In a parking caliper, one hinged lever presses a friction pad against a disc. Measured from its hinge, a 10 mm screw between ears 37 mm apart, a 16 mm pull screw acts at 84 mm and the centre of a 40 mm round pad lies at 126 mm, held by one M5 screw on a face 7.94 mm from the hinge axis. The pull reaches 4,410 N through a spherical washer of 44 mm outside diameter, while a return spring of 34 mm outside diameter sits round the screw on the pad's side; the lever swings less than 1°, indoors, and 360 are needed a year.

This is a lever with its load beyond the pull. The pad receives 4,410 N × 84 / 126 = 2,940 N, so the worst bending is at the pull screw's hole: 2,940 N × 42 mm = 123 N m.

At 50 mm wide and 15.88 mm thick, less the hole and the spring's seat, the section there is at least 32.5 × 13.88 mm. That gives about 118 MPa, half the yield of S235.

Toward the hinge the load falls, and the jaw narrows to 36 mm, which leaves 0.5 mm at each ear. The nose is rounded to follow the pad.

The outline is laser-cut from plate. The 17.5 mm hole leaves the pull screw room to stay straight as the jaw tilts. A recess 35 mm wide and 2 mm deep keeps the spring central. The hinge hole runs through mid-thickness and is reamed, since it sets how squarely the pad meets the disc.

The part in FreeCAD (millimetres):

```python
"""Brake jaw. x runs outward from the disc's rim, with the hinge at x = 104; z runs from the washer's face up to the pad's."""

import FreeCAD as App
import Part
from FreeCAD import Vector

plate_16 = 15.88
clear = {4: 4.5, 5: 5.5, 6: 6.6, 8: 9, 10: 11, 12: 13.5, 14: 15.5, 16: 17.5, 20: 22}
pad_d = 40
pad_x = -22
brake_x = 20
hinge_x = 104
jaw_front = 50
jaw_width = 36
ear_r = 16
hinge_d = 10
pull_d = 16
spring_d = 34
spring_seat = 2
Y = Vector(0, 1, 0)


def bore(shape, at, d, depth):
    """Sinks a plain hole."""
    return shape.cut(Part.makeCylinder(d / 2, depth + 1, at - Vector(0, 0, depth)))


front, tail = jaw_front / 2, jaw_width / 2
pad_end = pad_x - pad_d / 2 - 1
side = [(pad_end, front), (brake_x + front, front), (hinge_x - 2 * ear_r, tail), (hinge_x + 13, tail)]
corners = [Vector(x, -y, 0) for x, y in side] + [Vector(x, y, 0) for x, y in side[::-1]]
jaw = Part.Face(Part.makePolygon(corners + corners[:1])).extrude(Vector(0, 0, plate_16))

# the two upright edges at the pad's end
pad_corners = [
    e for e in jaw.Edges
    if abs(e.BoundBox.ZLength - plate_16) < 0.01 and abs(e.CenterOfMass.x - pad_end) < 0.01
]
jaw = jaw.makeFillet(pad_d / 2, pad_corners)

jaw = jaw.cut(Part.makeCylinder(2.5, plate_16 + 2, Vector(pad_x, 0, -1)))  # M5

brake = Vector(brake_x, 0, plate_16)
jaw = bore(jaw, brake, clear[pull_d], plate_16 + 1)
jaw = bore(jaw, brake, spring_d + 1, spring_seat)

jaw = jaw.cut(Part.makeCylinder(hinge_d / 2, jaw_width + 2, Vector(hinge_x, -tail - 1, plate_16 / 2), Y))

result = jaw
Part.show(result)
```
